Behind each flank of a cleaning robot sits a small depth camera. It looks out through a slot with round ends, 48 x 11 mm, in a flat plastic face. We want a cover for that slot which keeps dust off the camera, hides it from view and lets its near-infrared light through.

Measured from the slot's centre, the face is flat over at least 70 mm along the slot and 26 mm across it; beyond that it curves away. The camera's front lies just behind the face, so nothing may reach into the slot. People will wipe the cover with a cloth, and there is no other load. Each robot has two, one per side, so plan for 4,000 a year.

A flat pane on the outside of the face is all that's needed. Smoked acrylic hides the camera; the grade has to be checked at the camera's wavelength. I cut it by laser from 1.5 mm sheet, which needs no tool. The outline repeats the slot's shape at 60 x 18 mm. That leaves a land for the bond of 6 mm at the ends and 3.5 mm above and below, and the pane still lies wholly on the flat. Round ends leave no corner for a cloth to catch. It is symmetrical, so one part serves both sides of the robot.

The part in OpenSCAD (millimetres):

```openscad
// Side window.

$fn = 96;

SIDE_WINDOW = [60, 18];
SIDE_WINDOW_T = 1.5;

module stadium(w, h) {
    r = min(w, h) / 2;
    hull()
        for (s = [-1, 1])
            translate([s * (w / 2 - r), s * (h / 2 - r)])
                circle(r);
}

linear_extrude(SIDE_WINDOW_T)
    stadium(SIDE_WINDOW[0], SIDE_WINDOW[1]);
```
